This plate closes the back of a round 40 mm gearbox, 100,000 a year, and carries its motor and gear pins. From its centre, seen from the gear side with x toward the output shaft and y 90° anticlockwise from it, it holds 1.5 mm pins at (-8.74, 0.92) and (-5.58, -5.55), 2 mm pins at (-4.79, 9.67) and (5.35, 8.57), and a 5.53 mm bearing at (10.5, 0), all tight, flush at the back and each with its axis in a zone 0.04 mm across; the pins' ends are chamfered 0.15 mm, and a jam puts about 150 N sideways on the last pin's seat. A 5.53 mm motor boss, 1 mm high, locates at (-2.2, 0), with M2 screws 12 mm from it at 135° and 315°; three pillar ends, 2.36 mm across, are spread flush at the back at radius 17 mm and 93°, 200° and 320°, and spacer lugs 4.65, 4.65 and 5.65 mm wide reach in to radius 18.18 mm at 30°, 150° and 270°.

The plate is flat and full of holes, so I stamp it from galvanised steel. Punching alone won't place gear centres within 0.04 mm, so the pin, bearing and motor seats are punched undersize and reamed afterwards in one clamping. A jig-ground bush plate guides the reamers, which would otherwise follow the punched holes.

At 1.2 mm the plate is thicker than the motor boss is high. The seat's lead-in and the pin's chamfer take 0.15 mm each, so 0.9 mm bears. In a jam the last pin presses on its seat with about 150 / (1.97 × 0.9) = 85 MPa, which this steel bears.

- Pin seats are 1.47 and 1.97 mm, 0.03 mm tight. The bearing seat is 5.5 mm, equally tight.
- The motor's pilot is 5.6 mm, a close slip fit, because it sets the first gear centre. The screw holes are 2.2 mm and leave the locating to it.
- The pillar holes are 2.4 mm, countersunk to 3.2 mm at the back, so the spread ends lie flush.
- The rim notches are 5, 5 and 6 mm wide and 2 mm deep, nearly 0.2 mm clear of the lugs.
- A half-round nick marks the shaft's side.

CAD program (build123d, mm):

```python
"""Rear plate: z = 0 on its back face, the gears toward +z."""

import math
from collections import namedtuple
from build123d import *

OVER = Rot(180, 0, 0)


def polar(radius, angle, about=(0, 0)):
    return (about[0] + radius * math.cos(math.radians(angle)), about[1] + radius * math.sin(math.radians(angle)))


def heading(start, end):
    return math.degrees(math.atan2(end[1] - start[1], end[0] - start[0]))


def apex(left, right, from_left, from_right):
    """The third corner of a triangle over the base left - right."""
    base = math.dist(left, right)
    rise = math.degrees(math.acos((from_left**2 + base**2 - from_right**2) / (2 * from_left * base)))
    return polar(from_left, heading(left, right) + rise, left)


PRESS = 0.03  # a shaft over its hole
LIGHT_PRESS = 0.015  # the rotor shaft over the thin hubs that it carries
RUN = 0.03  # a journal under its bush
CLEAR = 0.1
EDGE = 0.15  # lead-in of the pressed seats
CASE_D = 40
REAR_T = 1.2
NOTCHES = ((30, 5), (150, 5), (270, 6))  # angle, width: the wide one lets the ring in one way only
NOTCH_DEPTH, NOTCH_CORNER, NOTCH_ROOT = 2, 0.5, 0.3
NICK_D, NICK_DEPTH = 1.5, 0.5
PILLARS = [polar(17, angle) for angle in (93, 200, 320)]
SCREW_HOLE = 2.2  # for the motor screws, ISO 273 fine
TENON_HOLE = 2.4
TENON_SINK = 3.2
Gear = namedtuple("Gear", "module teeth shift")
Mesh = namedtuple("Mesh", "pinion wheel")


def mesh(module, pinion_teeth, wheel_teeth, shift):
    return Mesh(Gear(module, pinion_teeth, shift), Gear(module, wheel_teeth, -shift))


def centres(pair):
    return pair.pinion.module * (pair.pinion.teeth + pair.wheel.teeth) / 2


FIRST_MESH = mesh(0.3, 12, 32, shift=0.3)
MIDDLE_MESH = mesh(0.3, 12, 36, shift=0.3)  # the second and the third
FOURTH_MESH = mesh(0.4, 18, 30, shift=0.3)
FIFTH_MESH = mesh(0.4, 12, 39, shift=0.3)
LAST_MESH = mesh(0.5, 10, 30, shift=0.4)
MOTOR_AT, OUTPUT_AT = (-2.2, 0), (10.5, 0)
PIN_A = polar(centres(FIRST_MESH), 172, MOTOR_AT)  # carries gear clusters 1 and 3, counted from the motor
PIN_B = polar(centres(MIDDLE_MESH), -64, PIN_A)  # cluster 2
PIN_D = polar(centres(LAST_MESH), 121, OUTPUT_AT)  # cluster 5
PIN_C = apex(PIN_A, PIN_D, centres(FOURTH_MESH), centres(FIFTH_MESH))  # cluster 4
THIN_PIN = 1.5
THICK_PIN = 2
Bush = namedtuple("Bush", "bore seat length flange flats", defaults=[None])
ROTOR_BORE = 2  # of pinion and commutator
ROTOR_SHAFT_D = ROTOR_BORE + LIGHT_PRESS
REAR_BUSH = Bush(bore=2.5, seat=5.5, length=REAR_T, flange=7)
MOTOR_BUSH = Bush(bore=ROTOR_SHAFT_D + RUN, seat=5.5, length=2, flange=7, flats=6)  # its body is the motor's boss
PIN_SEATS = [(PIN_A, THIN_PIN), (PIN_B, THIN_PIN), (PIN_C, THICK_PIN), (PIN_D, THICK_PIN)]
REAR_SEATS = [(OUTPUT_AT, REAR_BUSH.seat), *[(place, pin - PRESS) for place, pin in PIN_SEATS]]
MOTOR_HOLES = [polar(12, angle) for angle in (135, 315)]
PILOT_HOLE = MOTOR_BUSH.seat + CLEAR  # reamed with the pins' seats: it sets the first mesh


def lead_in_hole(diameter):
    CounterSinkHole(diameter / 2, diameter / 2 + EDGE, counter_sink_angle=90)


def plate_outline():
    """A disc with three notches for the spacer ring's lugs, and a nick on the shaft's side."""
    floor_r = CASE_D / 2 - NOTCH_DEPTH
    with BuildSketch() as outline:
        Circle(CASE_D / 2)
        for angle, width in NOTCHES:
            with Locations(polar(CASE_D / 2, angle)):
                Rectangle(4 * NOTCH_DEPTH, width, rotation=angle, mode=Mode.SUBTRACT)
        Circle(floor_r)
        for radius, corner in ((CASE_D / 2, NOTCH_CORNER), (floor_r, NOTCH_ROOT)):
            fillet([v for v in outline.vertices() if abs(v.Y) > CLEAR and math.isclose(math.hypot(v.X, v.Y), radius)], corner)
        with Locations((CASE_D / 2 - NICK_DEPTH + NICK_D / 2, 0)):
            Circle(NICK_D / 2, mode=Mode.SUBTRACT)
    return outline.sketch


outline = plate_outline()
with BuildPart() as plate:
    extrude(outline, REAR_T)
    for place, diameter in REAR_SEATS:
        with Locations(Pos(*place, REAR_T)):
            lead_in_hole(diameter)
    with Locations(MOTOR_AT):
        Hole(PILOT_HOLE / 2)
        with Locations(*MOTOR_HOLES):
            Hole(SCREW_HOLE / 2)
    with Locations(*[Pos(*place) * OVER for place in PILLARS]):
        CounterSinkHole(TENON_HOLE / 2, TENON_SINK / 2, counter_sink_angle=90)

result = plate.part
```
